The top plate of a small rover's body carries 10 kg of instruments, bolted with M4 screws in rows at 64 mm pitch; one is needed. From x = y = 0 at the rover's middle, it lies on 6.35 mm walls centred at x = ±70 (y −338 to −210 and 213 to 434), ±198 (−210 to 73) and ±228 (73 to 213), with cross walls at those y values, and on four posts at (±129.3, ±266.3) with two M5 threads each. Steering axes stand at (±246, ±383). On the 45 degree line inward from each, a shock tower stands 135 mm away in front (−y) and 101 mm at the rear, held by four M4 screws and pushed by up to 240 N. The shock, with a 38 mm cup at its lower end, is lowered past the deck just outboard of its tower. Boards below need access, and a battery tray of 116 × 190 mm at (0, 328.5) and a switch box of 120 × 176 at (0, −240) come up through the deck. Three regulator boards of 68 × 68 mm stand on top of it at (108, 380), (112, 280) and (122, 199), turned −45, −20 and −20 degrees, on ten M3 screws tapped into the plate.

Towers and instruments both pull on this plate, so it is 6.35 mm 6061-T6, which gives the towers' M4 screws nine turns of thread. It is laser-cut, then drilled, countersunk and tapped. Screws into walls and posts are countersunk, so the top stays flat for modules.

The outline is 854 × 494 mm. Five openings reach the boards and make room for the tray and the switch box; together they remove about 170,000 mm², or 2.9 kg. The tray's opening is 118 × 193 mm, just larger than the tray. The strips left round the openings carry the 4.5 mm module holes at 64 mm pitch. Four holes of this pattern, at (±64, 222) and (±192, 64), are only 2.8 mm from a wall's face, and an M4 nut needs 3.5 mm, so none fits there: these four are tapped M4 instead, drilled 3.3 mm. Their screws need no nut and pass the wall with 0.8 mm to spare.

At each corner a notch 40 mm wide lets the shock's 38 mm cup down with 1 mm to spare on each side, so a shock can be changed with the deck in place.

The part in FreeCAD (millimetres):

```python
"""Deck."""

import math
import FreeCAD as App
import Part
from FreeCAD import Vector

PLATE = 6.35  # deck, walls, links and wheel discs
NOSE_X, MAIN_X, CROSS_X = 70, 198, 228  # middle planes of the side walls
NOSE_Y, FRONT_Y, STEP_Y, REAR_Y, TAIL_Y = -338, -210, 73, 213, 434  # middle planes of the cross walls
DECK_EDGE = [(105, -407, 55), (220, -218, 70), (247, 60, 200), (247, 238, 40), (112, 447, 25)]  # x, y, corner radius
CROSS_BAY = (-221, 221, 80, 206)  # openings of the deck: x0, x1, y0, y1
CENTRE_BAY = (-63, 63, -331, 55)
SIDE_BAY = (108, 191, -203, 55)
TRAY_BAY = (-59, 59, 232, 425)
GRID = 64  # pitch of the module holes
GRID_X, GRID_Y = (78, 94, 207), 24  # columns along the main bay, and their first hole
GRID_ROWS = (64, 222)  # rows beside the cross bay
GRID_NOTCH = 5  # each module hole of these columns and rows has a half-round notch in the bay's edge beside it
GRID_TAPPED = [(GRID, GRID_ROWS[1]), (3 * GRID, GRID_ROWS[0])]  # module holes too near a wall for a nut, on both sides
STRIP_X, STRIP_Y, CROSS_STRIP_X = (68, 103), (45, -8, -72, -137), (32, 160)  # small holes along the edges of the strips between the bays
RIM_ROWS = [((0, -402), (62, -402), 4), ((127, -360), (138, -342), 2), ((217, -185), (240, 45), 12), ((242, 66), (242, 230), 9),
            ((231, 253), (220, 270), 2), ((0, 442), (82, 442), 5)]  # holes for a skirt: first, last, count
AXIS_X, AXIS_Y = 246, 383
LINK_L = 165
POST_SCREW = 10
TOWER_U = {"Front": -135, "Rear": -101}
TOWER_T = 9.53
TOWER_IN = 22.5
NOTCH_W, NOTCH_U = 40, {"Front": -132, "Rear": -110}
BRACKET_PITCH, BRACKET_SCREW = 20, 15.5

# Regulator board
BOARD_HOLES = [(x, y) for x in (-29, 29) for y in (-29, 29)]
BOARD_PLACES = [(108, 380, -45), (112, 280, -20), (122, 199, -20)]  # x, y and angle of each copy

CORNERS = [("Front", -1, -1), ("Front", 1, -1), ("Rear", -1, 1), ("Rear", 1, 1)]  # end, sx, sy
SIDES = (-1, 1)
CLEARANCE = {3: 3.4, 4: 4.5, 5: 5.5}


def frame(x, y, angle):
    return App.Placement(Vector(x, y, 0), App.Rotation(Vector(0, 0, 1), angle))


def corner_frame(sx, sy):
    return frame(sx * AXIS_X, sy * AXIS_Y, math.degrees(math.atan2(sy, sx)))


def point(at, x, y):
    p = at.multVec(Vector(x, y, 0))
    return p.x, p.y


def four(x, y):
    return [(i * x, j * y) for i in SIDES for j in SIDES]


def drill(shape, points, d, countersink=0):
    """Takes the holes out of the plate, with their countersinks in its top."""
    shape = shape.cut([Part.makeCylinder(d / 2, PLATE, Vector(x, y, 0)) for x, y in points])
    if countersink:
        depth = (countersink - d) / 2
        shape = shape.cut([Part.makeCone(d / 2, countersink / 2, depth, Vector(x, y, PLATE - depth)) for x, y in points])
    return shape


def extruded(edges):
    return Part.Face(Part.Wire(edges)).extrude(Vector(0, 0, PLATE))


def rounded_plate(corners):
    """A plate with rounded corners, given as x, y, radius."""
    points = [Vector(x, y, 0) for x, y, r in corners]
    arcs = []
    for i, (x, y, r) in enumerate(corners):
        p = points[i]
        u = (points[i - 1] - p).normalize()
        v = (points[(i + 1) % len(points)] - p).normalize()
        half = u.getAngle(v) / 2
        setback = r / math.tan(half)
        middle = p + (u + v).normalize() * (r / math.sin(half) - r)
        arcs.append((p + u * setback, middle, p + v * setback))
    edges = []
    for i, (start, middle, end) in enumerate(arcs):
        edges.append(Part.Arc(start, middle, end).toShape())
        edges.append(Part.LineSegment(end, arcs[(i + 1) % len(arcs)][0]).toShape())
    return extruded(edges)


def opening(x0, x1, y0, y1, r=2):
    return rounded_plate([(x0, y0, r), (x1, y0, r), (x1, y1, r), (x0, y1, r)])


def notches(x0, y0, x1, y1):
    """A slot across a bay, whose round ends are the notches in the bay's edges."""
    a, b = Vector(x0, y0, 0), Vector(x1, y1, 0)
    u = (b - a).normalize() * (GRID_NOTCH / 2)
    w = Vector(-u.y, u.x, 0)
    return extruded([Part.LineSegment(a - w, b - w).toShape(), Part.Arc(b - w, b + u, b + w).toShape(),
                     Part.LineSegment(b + w, a + w).toShape(), Part.Arc(a + w, a - u, a - w).toShape()])


def side_wall(x, top):
    return top, [(s * x, 0, 90) for s in SIDES]


# screws from the deck, along the wall from its own origin; x, y and angle of each copy
WALLS = {
    "Cross bay wall": side_wall(CROSS_X, (95, 143, 191)),
    "Main bay wall": side_wall(MAIN_X, (-190, -137, -72, -8, 45)),
    "Nose wall": side_wall(NOSE_X, (-310, -240)),
    "Tail wall": side_wall(NOSE_X, (240, 335, 410)),
    "Step wall": ((213,), [(0, STEP_Y, 0), (0, STEP_Y, 180)]),
    "Front bulkhead": ((85, 180), [(0, FRONT_Y, 0), (0, FRONT_Y, 180)]),
    "End wall": ((-52, 0, 52), [(0, NOSE_Y, 0), (0, TAIL_Y, 0)]),
    "Rear bulkhead": ((-205, -96, -32, 32, 96, 205), [(0, REAR_Y, 0)]),
}


def wall_screws():
    """Where the deck's screws stand in plan."""
    return [point(frame(*place), x, 0) for top, places in WALLS.values() for place in places for x in top]


def post_screws():
    return [point(corner_frame(sx, sy), -LINK_L + s * POST_SCREW, 0) for end, sx, sy in CORNERS for s in SIDES]


def bracket_screws(end, sx, sy):
    u = TOWER_U[end] - BRACKET_PITCH / 2
    return [point(corner_frame(sx, sy), u + du, w) for du, w in four(BRACKET_PITCH / 2, TOWER_IN + TOWER_T + BRACKET_SCREW)]


def board_screws():
    """The boards' screws in plan; none stands over the open cross bay."""
    spots = [point(frame(*place), x, y) for place in BOARD_PLACES for x, y in BOARD_HOLES]
    return [p for p in spots if p[1] > CROSS_BAY[3]]


def deck_holes():
    """Points, diameter and, for some, countersink of like holes; tapped holes have their thread's diameter."""
    grid = [(s * x, GRID_Y - k * GRID) for s in SIDES for x in GRID_X for k in range(4)] + [(k * GRID, y) for k in range(-3, 4) for y in GRID_ROWS]
    grid += [(s * 79, y) for s in SIDES for y in (-300, -236)] + [(-79, y) for y in (264, 392)]
    threaded = [(s * x, y) for s in SIDES for x, y in GRID_TAPPED]
    strips = [(s * x, y) for s in SIDES for x in STRIP_X for y in STRIP_Y] + [(s * x, STEP_Y) for s in SIDES for x in CROSS_STRIP_X]
    rim = {(s * (a[0] + (b[0] - a[0]) * k / (n - 1)) + 0.0, a[1] + (b[1] - a[1]) * k / (n - 1)) for a, b, n in RIM_ROWS for k in range(n) for s in SIDES}
    return [(wall_screws(), CLEARANCE[3], 6.72),
            (post_screws(), CLEARANCE[5], 11.2),
            ([p for p in grid if p not in threaded], CLEARANCE[4]),
            (threaded, 4),
            (strips, CLEARANCE[3]),
            (sorted(rim), 3),
            ([p for c in CORNERS for p in bracket_screws(*c)], 4),
            (board_screws(), 3)]


corners = DECK_EDGE + [(-x, y, r) for x, y, r in reversed(DECK_EDGE)]
deck = rounded_plate(corners)

openings = [opening(*bay) for bay in (CROSS_BAY, CENTRE_BAY, TRAY_BAY, SIDE_BAY, (-SIDE_BAY[1], -SIDE_BAY[0], *SIDE_BAY[2:]))]
openings += [notches(k * GRID, CROSS_BAY[2], k * GRID, CROSS_BAY[3]) for k in range(-3, 4)]
for k in range(4):
    y = GRID_Y - k * GRID
    openings.append(notches(CENTRE_BAY[0], y, CENTRE_BAY[1], y))
    openings += [notches(s * SIDE_BAY[0], y, s * SIDE_BAY[1], y) for s in SIDES]
for end, sx, sy in CORNERS:  # the shocks pass here
    notch = opening(NOTCH_U[end], NOTCH_U[end] + 80, -NOTCH_W / 2, NOTCH_W / 2, 6)
    openings.append(notch.transformed(corner_frame(sx, sy).toMatrix()))
deck = deck.cut(openings)

for holes in deck_holes():
    deck = drill(deck, *holes)

result = deck
Part.show(result)
```
